Rain and wash water must not enter a carrier's hull where its thin sheet cover rests on the frame.

The seal for the top joint has to meet these points, measured rearward from the front tube's centre line:
- It lies on a front cross tube and on two lengthwise tubes, all 30 mm wide. The lengthwise tubes' centre lines are 635 mm apart.
- At the stern it runs into another seal at 1,455 mm.
- Spacer heads, 13 mm across and 5 mm high, stand on the middle of each lengthwise tube at 378, 548, 718, 888 and 1,058 mm. Screws pull the 1.5 mm steel cover down on them.
- No screws hold the top of the cover ahead of or behind those heads, yet it must seal there too.
- The cover is lifted for service.
- 60 a year.

The spacer heads fix the closed gap at 5 mm. Foam 8 mm thick is squeezed by 3 mm, enough to take up uneven sheet and welds.

The cover's free ends can press only lightly, so the strip is just 14 mm wide: less width needs less force. But a 15 mm hole round a spacer head would cut such a strip in two. At each head it therefore swells to a 28 mm eye, which leaves 6.5 mm of foam all round and stays on the tube.

It is one U-shaped piece, laser-cut from sheet, so there is no joint at the front corners. Both legs end at the stern seal. Laser cutting needs no die for 60 pieces. The strip is glued to the tubes and stays put when the cover is lifted.

The model, in build123d:

```python
"""Top seal. It runs along the middle of the frame's tubes, round each rail screw, and aft into the rear seal.

Y points rearward, and the front tube's centre line lies at Y = -653. The glued face is at Z = 0.
"""

import math
from build123d import *

SIDES = (1, -1)  # left, right
RIVET_NUTS = {4: (6, 9, 16, 5, 12.5), 6: (9, 13, 23, 7.5, 19)}  # closed ones: hole, head, length, start and end of the thread
COVER_T, COVER_BEND = 1.5, 2
COVER_TOP = 645
COVER_RIM = 490
TAIL_Y = 867
TAIL_LEAN = 21.5
RAIL_Y = 65
RAIL_SCREWS = [170 * k for k in range(-2, 3)]
WALL = 2.5
HULL_HALF = 335
SEAL_T = 8
SEAL_W = 14
SEAL_EYE = 28
TUBE = 30
TOP_TUBE_Y = (-653, -330, 293, 740)
HULL_IN = HULL_HALF - WALL
RAIL_X = HULL_IN - TUBE / 2  # over the frame's long tubes


def tail_y(z, inset=0):
    """The cover's rear face, or a plane so far inside it, at height z."""
    lean = math.radians(TAIL_LEAN)
    return TAIL_Y - (z - COVER_RIM) * math.tan(lean) - inset / math.cos(lean)


end = tail_y(COVER_TOP) - COVER_T - COVER_BEND
with BuildPart() as seal:
    with BuildSketch():
        for way, mode in ((1, Mode.ADD), (-1, Mode.SUBTRACT)):
            start = TOP_TUBE_Y[0] - way * SEAL_W / 2
            with Locations((0, start)):
                Rectangle(2 * RAIL_X + way * SEAL_W, end - start, align=(Align.CENTER, Align.MIN), mode=mode)
        with Locations(*[(side * RAIL_X, RAIL_Y + y) for side in SIDES for y in RAIL_SCREWS]):
            Circle(SEAL_EYE / 2)
            Circle(RIVET_NUTS[6][1] / 2 + 1, mode=Mode.SUBTRACT)
    extrude(amount=SEAL_T)

result = seal.part
```
